Job: guide a 0.9 mm buffered fibre into a sliding ferrule hub, and keep wet epoxy off the spring and rear body around it. Zero is the tube's front end, in the hub.

The hub holds the tube in a 1.4 mm bore, 2.5 mm deep. A spring, 2.3 mm inside, surrounds it from there to 6.7. Behind that lies the rear body's 1.7 mm bore, which ends at 14.1 against the flange of an eyelet. The tube travels 2.0 mm toward the cable with the hub and must slide freely in that bore without touching the eyelet. It must stay inside the bore at rest. The fibre is threaded from the cable end by hand. Service is -20 to +70 °C, and we use 200,000 a year.

PTFE suits this: epoxy hardly sticks to it and it slides in a metal bore without lubricant. It comes as extruded sleeving, so the only work is a square cut with a sharp blade; a saw would tear so thin a wall.

The outside is 1.5 mm, which is 0.1 tight in the hub's 1.4 mm seat and leaves 0.1 a side in the 1.7 mm bore. A 0.15 mm wall gives a 1.2 mm hole, 0.15 a side round the buffer, so the fibre threads easily.

Length is set by the two ends of the stroke. At 11.5 mm the tube reaches 4.8 mm past the spring's seat at rest, so it never leaves the rear body. Pushed back 2.0 mm it ends at 13.5, still 0.6 short of the eyelet.

CAD program (CadQuery, mm):

```python
"""SC lead-in tube."""

import cadquery as cq

TUBE_D, TUBE_WALL, TUBE_L = 1.5, 0.15, 11.5  # keeps epoxy off the spring, and stays clear of the eyelet at full travel
d = TUBE_D
wall = TUBE_WALL
length = TUBE_L

tube = cq.Workplane("XY").circle(d / 2).circle(d / 2 - wall).extrude(length)

result = tube
```
